We need 800 upright posts a year for a small indoor robot. Each drive wheel's carriage slides up and down on two of them.

Heights are from the top of the chassis plate, on the post's axis.
- The plate is 6 mm steel. One post of each pair stands in a reamed 10 mm hole, the other in a 10.5 mm hole, and an M8 lock nut holds each from below.
- A linear ball bush, bore 12, 57 long and 21 across, runs on the post. Its lower end rests at 16 and must be stopped at 6.
- A spring retainer, 4 thick with an 8.4 hole, seats at 89 under a second M8 lock nut. Its sleeve, bore 12.2, reaches 8 down over the post.

The wheel pushes sideways with 26 N per post, 106 below the plate's top. When the carriage hits its upper stop, the post is pulled with about 200 N. Dusty floor air.

The balls run directly on the post, so its surface must be hard and true. C45 takes induction hardening to 58 HRC, and the 12 mm track is then ground.

I turn the post from 22 mm hexagon bar. Six millimetres of the hexagon stay as a collar, which seats on the plate, takes a spanner and stops the bush at 6. Above it a neck of 11.6 mm gives the grinding wheel its run-out up to 9; the track goes on to the shoulder at 89. The stop sets the collar's width: the bush's steel begins at about 18 mm across, so 22 mm across flats meets it on a rim at least 1.5 mm wide, where a 16 mm collar would strike the seal and the ball cage.

The wheel's push bends the foot with 26 N x 106 mm = 2.8 N m, or 18 MPa in the neck. The weakest section is the lower stud's 6.2 mm run-out: it would see 120 MPa if the nut's clamp did not carry the moment, still under half of C45's yield. Below the collar a 9.97 mm pilot, 3 long, locates in the reamed hole. In the 10.5 hole the same pilot leaves play, so the carriage itself can line up the second post before its nut is tightened.

Both ends carry M8 studs with a 3 mm run-out, which lies inside the plate and the retainer, clear of the nuts. An M8 washer, 16 across and 1.6 thick, goes under each lower nut: the nut's seating face is 11.6 mm across, so round the 10.5 hole it would bear on a rim of only 0.55 mm without one, and sink in. The 13 mm of thread below the plate is enough for both.

The model, in FreeCAD:

```python
"""Guide post."""

import math

import FreeCAD as App
import Part
from FreeCAD import Vector

CHASSIS_Z = 100
CHASSIS_T = 6
FLOOR_Z = CHASSIS_Z + CHASSIS_T
POST_AF = 22  # the collar stops the bush on its steel, which begins at about 18 across
STUD_L = 16
RELIEF_D, RELIEF_W = 6.2, 3  # run-out of the M8 studs
PLATE_Z, PLATE_T = 128, 10
GUIDE_D = 12
GUIDE_COLLAR = 6
GUIDE_RELIEF = 11.6
PILOT_D = 9.97
PILOT_L = 3
SPRING_L = 57
SPRING_Z = PLATE_Z + PLATE_T
GUIDE_L = SPRING_Z + SPRING_L - FLOOR_Z


def chamfer_at(shape, z, size):
    """Chamfer the edges centred at height z."""
    edges = [e for e in shape.Edges if abs(e.CenterOfMass.z - z) < 1e-4]
    return shape.makeChamfer(size, edges)


def stud():
    """An M8 end with its run-out, standing on z = 0."""
    relief = Part.makeCylinder(RELIEF_D / 2, RELIEF_W)
    thread = Part.makeCylinder(4, STUD_L - RELIEF_W, Vector(0, 0, RELIEF_W))
    return relief.fuse(chamfer_at(thread, STUD_L, 1))


end = stud()

relief = Part.makeCylinder(GUIDE_RELIEF / 2, GUIDE_COLLAR + RELIEF_W)
guide = Part.makeCylinder(
    GUIDE_D / 2,
    GUIDE_L - GUIDE_COLLAR - RELIEF_W,
    Vector(0, 0, GUIDE_COLLAR + RELIEF_W),
)
guide = chamfer_at(guide, GUIDE_L, 0.5)

corner_r = POST_AF / 2 / math.cos(math.radians(30))
corners = [
    Vector(
        corner_r * math.cos(math.radians(60 * i)),
        corner_r * math.sin(math.radians(60 * i)),
        0,
    )
    for i in range(6)
]
hexagon = Part.Face(Part.makePolygon(corners + [corners[0]]))
collar = hexagon.extrude(Vector(0, 0, GUIDE_COLLAR))

pilot = Part.makeCylinder(PILOT_D / 2, PILOT_L, Vector(0, 0, -PILOT_L))
pilot = chamfer_at(pilot, -PILOT_L, 0.4)

top_end = end.translated(Vector(0, 0, GUIDE_L))
bottom_end = end.rotated(Vector(0, 0, 0), Vector(1, 0, 0), 180).translated(
    Vector(0, 0, -PILOT_L)
)

result = collar.multiFuse([relief, guide, pilot, top_end, bottom_end]).removeSplitter()
Part.show(result)
```
